Design the end piece that closes a gripper's housing and joins it to a robot arm. Heights count from the mounting face, x and y from the axis. The arm's adapter takes a boss 40 across and 8.5 high, with a flat at x -17, a 19 bore 7 deep, and four radial M2 screws at 45 degrees, 4.3 up. The housing starts at 12.5: radius 29 at the back, 44 over its flats, ending at x 36, with M3 threads at (-23.5, ±6) and (31.2, ±17.2). Its room is 40 wide from x -20.3 to 27.5 and 27 wide from there to x 34, with corners of 6 at the back, 3.5 in front and 2 at the screw posts; a plug window 17 wide opens at -y. A circuit board 37.2 wide, from x -18.6 to 25.7, with corners of 4.4, has its underside at 11; its screw heads reach down to 10.4 at (±15.6, ±15.6), and solder legs to 9.6 around (0, -9) and to 10.4 around (23, 10). Payload and gripper together bend the joint with about 2 N m when held sideways, twice that in motion. Dry laboratories; 300 a year.

The adapter fixes the boss and the housing fixes the outline, so what is left is joining them in little height. One piece of 6061-T6 does it, milled boss first and then held by the boss for the inside.

The plate is 4 thick where the countersunk M3 screws pass. Inside it is hollowed to a 1.2 floor at height 9.7, which clears the board by 1.3 and its screw heads by 0.7. The longest solder legs would touch that floor, so a pocket 1.5 deep lies under them. It falls over the boss, where 1.2 still remains above the 19 bore. The second pocket, 0.4 deep, gives the shorter legs 1.1 of air and leaves 0.8.

A lip 1.5 high and 0.96 thick enters the housing's room with 0.04 play a side and locates the cover; it is cut away at the plug window. The radial M2 threads are 5 deep, and their drill ends 4.3 short of the bore.

The part in build123d (millimetres):

```python
"""Cover."""

import functools
import math
from build123d import *

WIDTH = 160
LEAD_IN = 0.3  # chamfer on seats, spigots and seams
EDGE_R = 1  # blend on the outer edges
PILOT_PLAY = 0.04  # a side, off the lip
PITCH = {1.2: 0.25, 2: 0.4, 2.5: 0.45, 3: 0.5}  # ISO metric coarse
CLEAR = {2: 2.4, 2.5: 2.9, 3: 3.4}  # clearance holes
SINK = 2.24  # ISO 10642: head diameter over thread diameter
BOSS_D, BOSS_H, BOSS_FLAT = 40, 8.5, 17
BOSS_BORE, BOSS_BORE_DEPTH = 19, 7  # depth
BOSS_SCREW_Z, BOSS_SCREW_DEPTH, BOSS_SCREW_ANGLES = 4.3, 5, (45, 135, 225, 315)
COVER_T = 4
COVER_FLOOR, COVER_LIP_H, COVER_LIP_T = 1.2, 1.5, 1
INLET_SUMP, PHASE_SUMP, SUMP_R = (15, 8, 1.5), (5, 12, 0.4), 2.2  # pockets in the floor under the sockets' solder joints
HOUSING_R = 29
HOUSING_W = 44
HOUSING_END = 36
HOUSING_CORNER_R, HOUSING_BLEND_R = 2, 6
HOUSING_WALL, ROOM_BACK, ROOM_POST_X, ROOM_NOSE_W = 2, 20.3, 27.5, 27
ROOM_BACK_R, ROOM_R, ROOM_POST_R = 6, 3.5, 2
CASE_SCREWS = [(x, side * y) for x, y in ((-23.5, 6), (31.2, 17.2)) for side in (-1, 1)]
WINDOW_W = 17
PHASE_AT = (22.7, 10.5)
INLET_LEG_Y = -7.7
SIGNAL_LEG_PITCH = 2
INLET_PINS = (-0.2, 4.8)
INLET_SIGNAL_X = -4.4
Z_HOUSING = BOSS_H + COVER_T


def polar(radius, angle):
    return radius * math.cos(math.radians(angle)), radius * math.sin(math.radians(angle))


UP = (Align.CENTER, Align.CENTER, Align.MIN)
DOWN = (Align.CENTER, Align.CENTER, Align.MAX)


def under(z):
    """A plane that looks down, for holes that are drilled from below."""
    return Plane(origin=(0, 0, z), z_dir=(0, 0, -1))


def from_below(points, z):
    return [Location(Plane(origin=(x, y, z), z_dir=(0, 0, -1))) for x, y in points]


def pilot_depth(size, depth):
    """The tap drill goes three pitches deeper than the thread."""
    return depth + 3 * PITCH[size]


def tapped(size, depth):
    """A blind tapped hole at each of the current locations."""
    Cylinder(size / 2, depth, align=DOWN, mode=Mode.SUBTRACT)
    Cylinder((size - PITCH[size]) / 2, pilot_depth(size, depth), align=DOWN, mode=Mode.SUBTRACT)


def bore(diameter, depth, lead_in=0):
    """A flat-bottomed hole at each of the current locations."""
    Cylinder(diameter / 2, depth, align=DOWN, mode=Mode.SUBTRACT)
    if lead_in:
        Cone(diameter / 2, diameter / 2 + lead_in, lead_in, align=DOWN, mode=Mode.SUBTRACT)


def countersunk(size, depth):
    """A countersunk clearance hole at each of the current locations."""
    Cylinder(CLEAR[size] / 2, depth, align=DOWN, mode=Mode.SUBTRACT)
    Cone(CLEAR[size] / 2, SINK * size / 2, (SINK * size - CLEAR[size]) / 2, align=DOWN, mode=Mode.SUBTRACT)


def rim(part, z):
    """The outer edges of the largest flat face at that height."""
    return part.faces().filter_by(Plane.XY).filter_by_position(Axis.Z, z - 1e-4, z + 1e-4).sort_by(SortBy.AREA)[-1].outer_wire().edges()


def corners(sketch, *points):
    """The sketch's corners that lie nearest to the points."""
    return [sketch.vertices().sort_by_distance((x, y, 0))[0] for x, y in points]


def both_sides(x, y):
    return (x, y), (x, -y)


@functools.cache
def housing_outline():
    """Round at the back, with two flats that run on to a square end."""
    with BuildSketch() as outline:
        Circle(HOUSING_R)
        Rectangle(HOUSING_END, HOUSING_W, align=(Align.MIN, Align.CENTER))
        Rectangle(WIDTH, HOUSING_W, mode=Mode.INTERSECT)
        fillet(corners(outline, *both_sides(HOUSING_END, HOUSING_W / 2)), HOUSING_CORNER_R)
        fillet(corners(outline, *both_sides(-HOUSING_R / 2, HOUSING_W / 2)), HOUSING_BLEND_R)
    return outline.sketch


@functools.cache
def room_outline(inset=0.0):
    """The housing's inside, between its four screw posts."""
    back, side, post = inset - ROOM_BACK, HOUSING_W / 2 - HOUSING_WALL - inset, ROOM_POST_X - inset
    nose, end = ROOM_NOSE_W / 2 - inset, HOUSING_END - HOUSING_WALL - inset
    with BuildSketch() as outline:
        Polygon((back, -side), (post, -side), (post, -nose), (end, -nose), (end, nose), (post, nose), (post, side), (back, side), align=None)
        fillet(corners(outline, *both_sides(back, side)), ROOM_BACK_R - inset)
        fillet(corners(outline, *both_sides(post, side), *both_sides(end, nose)), ROOM_R - inset)
        fillet(corners(outline, *both_sides(post, nose)), ROOM_POST_R + inset)
    return outline.sketch


@functools.cache
def boss_outline():
    with BuildSketch() as outline:
        Circle(BOSS_D / 2)
        with Locations((-BOSS_FLAT, 0)):
            Rectangle(BOSS_D, BOSS_D, align=(Align.MAX, Align.CENTER), mode=Mode.SUBTRACT)
    return outline.sketch


@functools.cache
def sump_outline(size, place):
    with BuildSketch() as outline:
        with Locations(place):
            RectangleRounded(*size[:2], SUMP_R)
    return outline.sketch


SUMPS = ((INLET_SUMP, ((INLET_SIGNAL_X + INLET_PINS[1]) / 2, INLET_LEG_Y - SIGNAL_LEG_PITCH / 2)), (PHASE_SUMP, PHASE_AT))


def raise_up(outline, low, high, mode=Mode.ADD):
    """Extrudes an outline between two heights."""
    return extrude(Pos(0, 0, low) * outline, high - low, dir=(0, 0, 1), mode=mode)


lip_top = Z_HOUSING + COVER_LIP_H
with BuildPart() as cover:
    raise_up(housing_outline(), BOSS_H, Z_HOUSING)
    fillet(rim(cover, BOSS_H), EDGE_R)
    chamfer(rim(cover, Z_HOUSING), LEAD_IN)
    raise_up(boss_outline(), 0, BOSS_H)
    fillet(rim(cover, 0), EDGE_R)
    raise_up(room_outline(PILOT_PLAY), Z_HOUSING, lip_top)
    chamfer(rim(cover, lip_top), LEAD_IN)
    raise_up(room_outline(COVER_LIP_T), BOSS_H + COVER_FLOOR, lip_top, Mode.SUBTRACT)
    for size, place in SUMPS:
        raise_up(sump_outline(size, place), BOSS_H + COVER_FLOOR - size[2], Z_HOUSING, Mode.SUBTRACT)
    with Locations((0, -HOUSING_W / 2, Z_HOUSING)):
        Box(WINDOW_W, HOUSING_W / 2, COVER_LIP_H, align=UP, mode=Mode.SUBTRACT)
    with Locations(from_below(CASE_SCREWS, BOSS_H)):
        countersunk(3, COVER_T)
    with Locations(under(0)):
        bore(BOSS_BORE, BOSS_BORE_DEPTH, LEAD_IN)
    with Locations([Plane(origin=(*polar(BOSS_D / 2, a), BOSS_SCREW_Z), z_dir=(*polar(1, a), 0)) for a in BOSS_SCREW_ANGLES]):
        tapped(2, BOSS_SCREW_DEPTH)

result = cover.part
```
